The last gear in a small reduction drive turns a steel shaft at about 120 rpm. Each robot has four such drives, so 200,000 gears are needed a year.

Heights start at the underside of the shaft's head.
- Shaft head: a hexagon, 8 mm across flats and 3.1 mm high. The gear must stay on it without play.
- Driving pinion: nylon, 12 teeth, module 0.5, 20° pressure angle, profile shift +0.25. Its teeth span 0.2 to 4.9 mm, and its axis is 14 mm away.
- Ratio: 44 to 12.
- Peak torque is 0.26 N m, rated torque 0.085 N m.
- Another gear turns overhead from 4.8 mm up. The case's floor is 0.3 mm below the datum.
- It is greased once, for 425 hours of running.
- It should run quietly.

Acetal against a nylon pinion wears less than either plastic against itself, and both mould accurately at this size. The gear has 44 teeth of module 0.5. A profile shift of -0.25 balances the pinion's +0.25, so the centres stay at 14 mm.

At peak torque the teeth carry 0.26 / 0.011 = 24 N. With 3.8 mm of face in mesh and a form factor of about 0.37, the root stress is 24 / (3.8 x 0.5 x 0.37) = 34 MPa. At rated torque it is about 11 MPa.

A hexagonal bore of 7.96 mm presses onto the 8 mm head and drives by shape. A cone leads the head in, and a 4 mm hole above lets the air out. The gear ends 0.8 mm below its neighbour overhead.

An annular recess leaves a 2 mm web between hub and rim, so the plastic cools evenly and the teeth stay round. All teeth lie in one mould half, with no parting line across them.

The model, in build123d:

```python
"""Output gear. The last wheel, pressed onto the hexagon head of its shaft.

Heights here count from the outside of the case's floor; the underside of the shaft's head lies at z = 2.1."""

import math
from build123d import *

MODULE = 0.5
WHEEL_TEETH = 44
SHIFT = 0.25
BACKLASH = 0.08
OUTPUT_Z = (2.2, 6.1)
SHAFT_HEAD = (2.1, 5.2)
HEAD_AF = 8


def hexagon(across_flats):
    with BuildSketch() as sketch:
        RegularPolygon(across_flats / 2, 6, major_radius=False)
    return sketch.sketch


def level(edges, *heights):
    """Those of the edges that lie level at one of these heights."""
    return edges.filter_by(lambda edge: any(all(abs((edge @ t).Z - z) < 0.001 for t in (0, 0.3, 0.7)) for z in heights))


def prism(sketch, z0, z1, draft=0, mode=Mode.ADD, end=0):
    """Extrudes a sketch on XY from z0 to z1, up or down, narrowing on the way by the draft; end is the radius of the edges at z1."""
    with BuildPart() as solid:
        extrude(sketch, abs(z1 - z0), taper=draft)
        if end:
            fillet(level(solid.edges(), abs(z1 - z0)), end)
    return add(Pos(0, 0, z0) * (solid.part if z1 > z0 else solid.part.mirror(Plane.XY)), mode=mode)


def cut(sketch, z0, z1, draft=0, end=0):
    return prism(sketch, z0, z1, draft, Mode.SUBTRACT, end)


def turned(profile, mode=Mode.ADD, at=((0, 0),)):
    """Revolves a profile of (radius, z) points about upright axes."""
    with BuildPart() as solid:
        with BuildSketch(Plane.XZ):
            Polygon(*profile, align=None)
        revolve(axis=Axis.Z)
    return add([Pos(*p[:2]) * solid.part for p in at], mode=mode)


def teeth(count, shift):
    """An involute spur gear's outline, 20 degrees, with a tooth on +x."""
    angle, pitch = math.radians(20), MODULE * count / 2
    base, tip, root = pitch * math.cos(angle), pitch + MODULE * (1 + shift), pitch - MODULE * (1.25 - shift)
    involute = lambda a: math.tan(a) - a
    half = lambda r: (MODULE * (math.pi / 2 + 2 * shift * math.tan(angle)) - BACKLASH / 2) / (2 * pitch) + involute(angle) - involute(math.acos(min(base / r, 1)))
    point = lambda k, side, r: Vector(r, 0).rotate(Axis.Z, 360 * k / count + side * math.degrees(half(r)))
    foot, edges = base if base - root > 0.2 else root, []
    for k in range(count):
        for side in (-1, 1):
            edges.append(Edge.make_three_point_arc(*[point(k, side, r) for r in (foot, (base + tip) / 2, tip)]))
            if foot > root:
                edges.append(Edge.make_line(point(k, side, root), point(k, side, foot)))
        edges += [Edge.make_line(point(k, -1, tip), point(k, 1, tip)), Edge.make_line(point(k, 1, root), point(k + 1, -1, root))]
    return Face(Wire(edges))


foot, top = OUTPUT_Z
with BuildPart() as gear:
    prism(teeth(WHEEL_TEETH, -SHIFT), foot, top)
    turned([(6.2, top), (6.3, foot + 2), (8.6, foot + 2), (8.7, top)], Mode.SUBTRACT)
    cut(hexagon(HEAD_AF - 0.04), foot, SHAFT_HEAD[1])
    turned([(0, foot), (4.8, foot), (3.9, foot + 0.6), (2, foot + 0.6), (2, top), (0, top)], Mode.SUBTRACT)  # lead-in and vent

result = gear.part
```
